Both legs of a hand-posed toy robot swing on this piece, and it must make them click every 15°. Datum: the hip axis and the robot's midplane; each side is alike.
- Pelvis: two shells close on the piece from front and back. Their seats are 7.9 mm high out to x 15.1, with pockets at x 11.1 to 13.3, reaching 6.2 mm to front and back, to stop it turning.
- Openings in the pelvis's side walls, 4.6 mm front to back: 5.5 to 8.4 mm above the axis and 5.5 to 9.3 mm below.
- Thigh: 24 inward teeth at x 16.8 to 20.4, radius 7.85 mm at the tips and 8.45 mm at the roots, with 35° flanks. Then an end wall at x 22.9, a 7.2 mm bore to x 25.4, and a 5.4 mm bore from x 30 to 32.
- Each leg must be kept on, yet come off for service.
- Hold 63 N mm at one hip; bear 90 N down at x 25.
- 100,000 a year.

The clicks need springs that flex at every step, so the axle is acetal, which bears repeated bending and slides well on other plastics. Moulding the springs on it saves four parts.

Each end has two leaf pawls, above and below. They are 2.1 mm thick at the root, and their ridges stand 0.65 mm over the tooth tips. At 11.5 mm length that strains them about 1.5%. I estimate a click at 110 N mm, against the 63 asked; a test must confirm it.

An 8 mm square shank and two keys wedge into the 7.9 mm seats without play. Outside them the axle is 7.6 mm round, and a 90 N pull bends it most there: 90 × 8.4 / 41 mm³ = 18 MPa.

A 7 mm journal and a 5.2 mm spigot carry the thigh. The spigot ends 0.2 mm beyond the thigh's bore, so the retaining screw seats on the axle and leaves the leg free. The mould parts through the axis; two slides form the screw holes.

CAD program (CadQuery, mm):

```python
"""Hip axle. Keyed in the shells, round in the thighs. Each end has a tapered head that the thigh runs against, two pawls and the pilot of the screw that keeps the leg on."""

import math
import cadquery as cq

FRONT, SIDE = cq.Plane.named("XZ"), cq.Plane.named("YZ")


def both(half):
    """A symmetric outline from its one half, top to bottom."""
    return half + [(-u, v) for u, v in reversed(half)]


def rect(u0, u1, v0, v1):
    return [(u0, v0), (u1, v0), (u1, v1), (u0, v1)]


LEG_X = 25
DRAFT = 1
TAPER = math.tan(math.radians(DRAFT))
TORSO_WALL = 1.8
PLAY, LEAD = 0.2, 0.4  # clearance to the neighbouring parts; lead-in chamfers
SCREW_D = 2.3
PILOT_D = 1.8
HIP_X = 15.1
AXLE_D, AXLE_SQUARE, JOURNAL_D = 7.6, 8, 7
AXLE_HEAD = [(18.7, 4.7), (22.8, 4.3)]  # x, radius
KEY_X = (11.3, HIP_X - TORSO_WALL - PLAY)
KEY_HALF = 6
SPIGOT_D, SPIGOT_SEAT, AXLE_PILOT_L = 5.2, (5.3, 7), 12.5
AXLE_END = LEG_X + SPIGOT_SEAT[1] + PLAY  # the screw seats on the axle and leaves the thigh free
AXLE_POCKETS, AXLE_POCKET_FLOOR = [rect(0.7, KEY_X[0], -2.1, 2.1), rect(KEY_X[1] + 0.2, 18, -1.3, 1.3)], 1.5
CLICK_R = 8.45
CLICK_DEEP = 0.6
CLICK_FLANK = 35
PAWL_PRELOAD = 0.2
PAWL_BLUNT = 0.15
PAWL_ROOT, PAWL_NOSE, PAWL_TIP = 6.2, 17, 19.8
PAWL_POST = [(3.6, 3), (6.9, 3), (6.9, 4.3), (PAWL_ROOT, 4.8), (PAWL_ROOT, 5.3), (6.9, 6), (6.9, 7.7), (4.6, 7.7), (3.6, 6.4)]
PAWL_LEAF = [(5, 2.5, 5.8, 7.9), (7, 2.5, 5.8, 7.9), (15.6, 1.7, 6.5, 7.9)]  # x, half width, inner and outer radius
GATE_STUB = rect(-1, 1, 3, 9)  # keeps the gate away from journals, keys and pawls
THIGH_IN = -8.2


def grown(points, by):
    """A counterclockwise outline moved outward, with sharp corners."""
    corners = [cq.Vector(*p) for p in points]
    normals = [(b - a).normalized().cross(cq.Vector(0, 0, 1)) for a, b in zip(corners[-1:] + corners, corners)]
    moved = [c + (a + b) * (by / (1 + a.dot(b))) for c, a, b in zip(corners, normals, normals[1:] + normals[:1])]
    return [(m.x, m.y) for m in moved]


def hull(rows, plane=FRONT):
    """A ruled loft through rows of level and outline."""
    sections = [
        cq.Wire.makePolygon([plane.toWorldCoords((u, v, level)) for u, v in points], close=True)
        for level, points in rows
    ]
    return cq.Workplane(obj=cq.Solid.makeLoft(sections, True))


def core_of(points, depth):
    """A prism to both sides of the parting plane, drafted away from it."""
    small = grown(points, -TAPER * depth)
    return hull([(-depth, small), (0, points), (depth, small)])


def pawl():
    """A leaf on a post, with a ridge at its end. It is drawn as moulded, and so stands into the thigh's teeth by its preload."""
    slope = math.tan(math.radians(CLICK_FLANK))
    _, half, inner, _ = PAWL_LEAF[-1]
    ridge = CLICK_R + PAWL_PRELOAD - PAWL_BLUNT
    rows = [(x, both([(wide / 3, outer), (wide, outer - 0.1), (wide, under + 0.05)])) for x, wide, under, outer in PAWL_LEAF]
    for x, top in ((PAWL_NOSE, ridge), (PAWL_TIP - 0.8, ridge), (PAWL_TIP, ridge - CLICK_DEEP)):
        rows.append((x, both([(PAWL_BLUNT / slope, top), (half, top + PAWL_BLUNT - half * slope), (half, inner + 0.05)])))
    return hull(rows, SIDE).union(core_of(PAWL_POST, PAWL_LEAF[0][1] + 0.1))


half, shank = AXLE_SQUARE / 2, LEG_X + THIGH_IN - PLAY
r, journal, spigot, neck, end = AXLE_D / 2, JOURNAL_D / 2, SPIGOT_D / 2, LEG_X + SPIGOT_SEAT[0] - 1, AXLE_END
(back, _), (face, _) = AXLE_HEAD

pilot = cq.Solid.makeCone(
    (PILOT_D - 0.2) / 2, (PILOT_D + 0.1) / 2, AXLE_PILOT_L, cq.Vector(end - AXLE_PILOT_L, 0, 0), cq.Vector(1, 0, 0)
)
lead_in = cq.Solid.makeCone(PILOT_D / 2, (SCREW_D + PLAY) / 2, LEAD, cq.Vector(end - LEAD, 0, 0), cq.Vector(1, 0, 0))

axle = (
    cq.Workplane("XZ")
    .polyline([(shank - 1, 0), (shank - 1, r), (back - 0.1, r), *AXLE_HEAD, (face + 0.02, journal), (neck - 2.5, journal), (neck, spigot),
               (end - 0.3, spigot), (end, spigot - 0.3), (end, 0)])
    .close()
    .revolve(360, (0, 0, 0), (1, 0, 0))
    .cut(cq.Workplane(obj=pilot))
    .cut(cq.Workplane(obj=lead_in))
    .union(core_of(rect(*KEY_X, -half, half), KEY_HALF))
    .union(pawl().mirror("XY", union=True))
    .mirror("YZ", union=True)
    .union(core_of(rect(-shank, shank, -half, half), half))
    .union(core_of(GATE_STUB, 1.5))
)

# Cored from behind.
for points in AXLE_POCKETS:
    pocket = hull([(-5, grown(points, TAPER * (AXLE_POCKET_FLOOR + 5))), (AXLE_POCKET_FLOOR, points)])
    axle = axle.cut(pocket).cut(pocket.mirror("YZ"))

result = axle
```
